A survey drone's rotor booms come off for transport. Each hangs under the wing in two of these fittings, which stay on the wing.

Datum is the axis of the 20 mm carbon boom, up positive. The wing's underside is at 14 mm, with an opening 18.6 mm across and 14.6 mm along the boom. Above it two ribs stand 18 mm apart, and an M4 bolt crosses both at 23 mm. From below, a separate cap closes round the boom with two M3 thumb screws, 17 mm either side of the axis, whose threads reach 6 mm above it.

A 3 mm steel dowel, 14 mm long, must stand fixed in the fitting and reach 8 mm down past the boom's top, to locate it. Worst loads are 147 N up and 106 N down. It touches carbon, outdoors. 1,600 a year.

The fitting needs a true half bore, threads that survive many set-ups and a firm dowel, so I mill it from 6061-T6. The whole outline is one profile, 14 mm thick along the boom, and the holes are drilled in a jig. Anodising keeps the aluminium from corroding against the carbon.

An 18 mm wide lug fills the space between the ribs and rises to 28 mm, with a 4.1 mm hole for the bolt. Below the wing it spreads into two ears, 43 mm across, tapped M3. The ears are 6.5 mm thick, and the screws engage over 5.5 mm of it. Their lower faces stop 0.5 mm above the boom's axis, so the cap grips the tube before metal meets metal.

The dowel hole is 2.98 mm for a press fit. It runs 7 mm up from the bore and takes 6 mm of dowel, and its point still stops about 3 mm short of the cross bolt. Inside corners have a 2.6 mm radius for the cutter.

The model, in CadQuery:

```python
"""Saddle. About the boom's axis, which is z; y is up."""

import math
import cadquery as cq


def tan(degrees):
    return math.tan(math.radians(degrees))


M3 = 3


class WING:
    """One wing panel: x from the root seam, y from the root leading edge, z from its flat underside."""

    ROOT = (111, 0, 140)


BOOM_Z = 126
BOOM_D = 20
SADDLE_W = 14
SADDLE_HALF = 21.5
SADDLE_SCREW_X = 17
SADDLE_EAR = 7
DOWEL_SEAT = 2.98
DOWEL_DEPTH = 6
LUG_HALF = 9
LUG_TOP = 14
LUG_BOLT_Z = 9
LUG_BOLT_HOLE = 4.1
CLAMP_GAP = 0.5


def drilled_hole(d, depth):
    """A blind hole up along y from the origin, with the drill's point."""
    side = [(0, 0), (d / 2, 0), (d / 2, depth), (0, depth + d / 2 / tan(59))]
    return cq.Workplane("XY").polyline(side).close().revolve(360, (0, 0, 0), (0, 1, 0))


def both_sides(points):
    """The whole outline from its right half."""
    right = [point for point in points if point[0] > 0]
    return right + [(-x, y) for x, y in right[::-1]]


BOOM_DROP = WING.ROOT[2] - BOOM_Z
CUTTER_R = 2.6  # inside corners

right = [(SADDLE_HALF, CLAMP_GAP), (SADDLE_HALF, SADDLE_EAR), (BOOM_D / 2 + 3, SADDLE_EAR), (LUG_HALF, BOOM_DROP - 1.5), (LUG_HALF, BOOM_DROP + LUG_TOP)]
piece = (
    cq.Workplane("XY")
    .polyline(both_sides(right))
    .close()
    .extrude(SADDLE_W / 2, both=True)
    .edges("|Z")
    .filter(lambda e: e.Center().y > CLAMP_GAP + 1)
    .fillet(CUTTER_R)
)

boom = cq.Workplane("XY").circle(BOOM_D / 2).extrude(SADDLE_W, both=True)
lug_bolt = cq.Workplane("YZ").center(BOOM_DROP + LUG_BOLT_Z, 0).circle(LUG_BOLT_HOLE / 2).extrude(LUG_HALF, both=True)
screws = cq.Workplane("XZ").pushPoints([(s * SADDLE_SCREW_X, 0) for s in (1, -1)]).circle(M3 / 2).extrude(-BOOM_DROP)

result = (
    piece.cut(boom)
    .cut(lug_bolt)
    .cut(screws)
    .cut(drilled_hole(DOWEL_SEAT, BOOM_D / 2 + DOWEL_DEPTH + 1))
)
```
